Two of these blades make a drone propeller that turns clockwise seen from above, and each swings on its own pivot so that it can fold. The pivot stands 32 mm from the shaft and carries a knurled bush, 20 mm outside and 11 mm long with a groove round its middle, between acetal washers of 28 mm; hub posts of 7.5 mm stand 26.4 mm from the pivot, and the tip may reach 460 mm from the shaft. A blade lifts 55 N in hover at 2,650 rpm and 143 N at 4,300 rpm, in sun, rain and pesticide; as blades are often broken in the field they must be cheap, and 6,000 are needed a year.

Cheap, often broken and 6,000 a year means one shot of PA6-GF30 in a mould, round the bush. I estimate 103 g and a pull of 3.8 kN at 4,300 rpm. The bush spreads that over 20 × 11 mm, or 17 MPa. The peaks at its edge, which I put at 67 MPa, are to be tested in warm, moist nylon.

The eye is 44 mm across, so it turns past the posts with 0.6 mm to spare. Solid and 11 mm thick it would sink and form voids, so it is a 4 mm boss round the bush and a 4 mm rim on a 5 mm web. The rim falls away toward the neck, and the web runs out into it.

The neck is 36 mm wide. From there the blade widens to 75 mm at a radius of 145 mm, where it is twisted 16°, and tapers to a thin tip at 457 mm with 6°. Thickness falls from 5.9 to 1.6 mm, which takes mass off where it pulls hardest. A small flat on the eye takes the gate.

The model, in build123d:

```python
"""Blade CW. The origin lies on the pivot's axis, 32 mm from the shaft, at half the eye's height; x runs out along the blade, and z up."""

import math
from build123d import *

DRAFT = 1
PROP_R = 457
PIVOT_R = 32
ROOT_R = 22
ROOT_T, ROOT_WALL, ROOT_WEB, ROOT_COVE = 11, 4, 5, 1  # the eye is a boss and a rim on a web, and the neck no thicker than one shot moulds without voids
ROOT_RAMP, ROOT_TONGUE = (0, 17), (36, 34)  # out from the pivot, where the rim falls to the web; the length and width to which the web runs on into the neck
EYE_D = 20
EYE_GROOVE = (19, 2)
NECK_ROWS = [(43, 18, -18, 0, 4.8, 0, 0.6), (56, 18, -19, 1, 5.7, 0.5, 0.6), (78, 20, -26, 6.5, 5.8, -0.5, 1), (110, 25, -38, 12, 5.9, -2.3, 1.5), (145, 28, -47, 16, 5.9, -3, 2)]
SPAN_ROWS = [NECK_ROWS[-1], (200, 25, -37, 13.5, 5.8, -3, 2), (270, 23, -28, 11, 5.3, -3, 2), (340, 20, -22, 9, 4.2, -3.2, 2),
             (405, 17, -17, 8, 2.9, -3.5, 2), (440, 15, -12, 7, 2.1, -3.8, 2), (PROP_R, 13, 1, 6, 1.6, -4, 2)]
BLADE_EDGE = 0.9


def rod(d, start, end, mode=Mode.ADD, end_d=None):
    """A cylinder, or a cone that ends at end_d."""
    run = Vector(end) - Vector(start)
    plane = Plane(start, z_dir=run)
    add(Solid.make_cone(d / 2, end_d / 2, run.length, plane) if end_d else Solid.make_cylinder(d / 2, run.length, plane), mode=mode)


def block(xs, ys, zs, mode=Mode.ADD):
    add(Solid.make_box(*(abs(b - a) for a, b in (xs, ys, zs)), Plane((min(xs), min(ys), min(zs)))), mode=mode)


def outline(points, plane=Plane.XY, radius=0):
    """A sketch of straight sides, its corners rounded."""
    turn = sum(a[0] * b[1] - b[0] * a[1] for a, b in zip(points, [*points[1:], points[0]]))
    with BuildSketch(plane) as sketch:
        Polygon(*(points if turn > 0 else points[::-1]), align=None)
        if radius:
            fillet(sketch.vertices(), radius)
    return sketch.sketch


def lean(height, angle=DRAFT):
    return height * math.tan(math.radians(angle))


def turn(profile, axis=Axis.Z, mode=Mode.ADD):
    """A body of revolution from (radius, place along the axis)."""
    if axis == Axis.Z:
        revolve(outline(profile, Plane.XZ), axis, mode=mode)
    else:
        revolve(outline([(along, r) for r, along in profile]), axis, mode=mode)


def blade_station(row, hand, along, side):
    """A point of a blade's section: along runs from the leading edge (0) to the trailing edge (1); side is 1 on top, -1 below, 0 on the mean line."""
    r, lead, trail, twist, thick, height, thinning = row
    y, crest = lead + (trail - lead) * along, 1 / (1 + 2 * thinning)
    belly = (thick - BLADE_EDGE * math.sqrt(crest)) * math.sqrt(along / crest) * ((1 - along) / (1 - crest)) ** thinning
    half = (belly + BLADE_EDGE * math.sqrt(along)) / 2
    camber = 0.14 * (lead - trail) * along * (1 - along) * min(twist / 6, 1)
    return Vector(r - PIVOT_R, hand * y, height + lean(y, twist) + camber + side * half)


def blade_section(row, hand):
    stations = [(k / 6) ** 2 for k in range(7)]
    points = [*(blade_station(row, hand, s, 1) for s in stations[:0:-1]), *(blade_station(row, hand, s, -1) for s in stations)]
    return Wire([Edge.make_spline(points, parameters=list(range(len(points)))), Edge.make_line(points[-1], points[0])])


EYE_OUTSIDE = [(EYE_D / 2, -ROOT_T / 2), (EYE_D / 2, -EYE_GROOVE[1] / 2), (EYE_GROOVE[0] / 2, -EYE_GROOVE[1] / 2), (EYE_GROOVE[0] / 2, EYE_GROOVE[1] / 2), (EYE_D / 2, EYE_GROOVE[1] / 2), (EYE_D / 2, ROOT_T / 2)]
hand = -1

half, web, boss, rim = ROOT_T / 2, ROOT_WEB / 2, EYE_D / 2 + ROOT_WALL, ROOT_R - ROOT_WALL
(start, end), (tip, wide), draft = ROOT_RAMP, ROOT_TONGUE, lean(half)
with BuildPart() as part:
    turn([(0, -half), (ROOT_R - 0.15, -half), (ROOT_R, 0.9), (ROOT_R - 0.15, half), (0, half)])
    block((0, tip), (-wide / 2, wide / 2), (-web, web))
    for side in (-1, 1):
        extrude(outline([(start, side * half), (end, side * web), (tip, side * BLADE_EDGE / 2), (tip, side * half)], Plane.XZ), ROOT_R, both=True, mode=Mode.SUBTRACT)
    rod(boss + rim, (0, 0, -half), (0, 0, half))  # the boss keeps its full height
    for side in (-1, 1):
        revolve(outline([(boss, side * web), (rim, side * web), (rim + draft, side * (web + half)), (boss - draft, side * (web + half))], Plane.XZ, ROOT_COVE), Axis.Z, mode=Mode.SUBTRACT)
    for rows in (NECK_ROWS, SPAN_ROWS):
        add(Solid.make_loft([blade_section(row, hand) for row in rows]))
    block((-ROOT_R, 0.5 - ROOT_R), (-ROOT_R, ROOT_R), (-half, half), Mode.SUBTRACT)  # a flat for the gate
    turn([*EYE_OUTSIDE, (0, half), (0, -half)], mode=Mode.SUBTRACT)

result = part.part
```
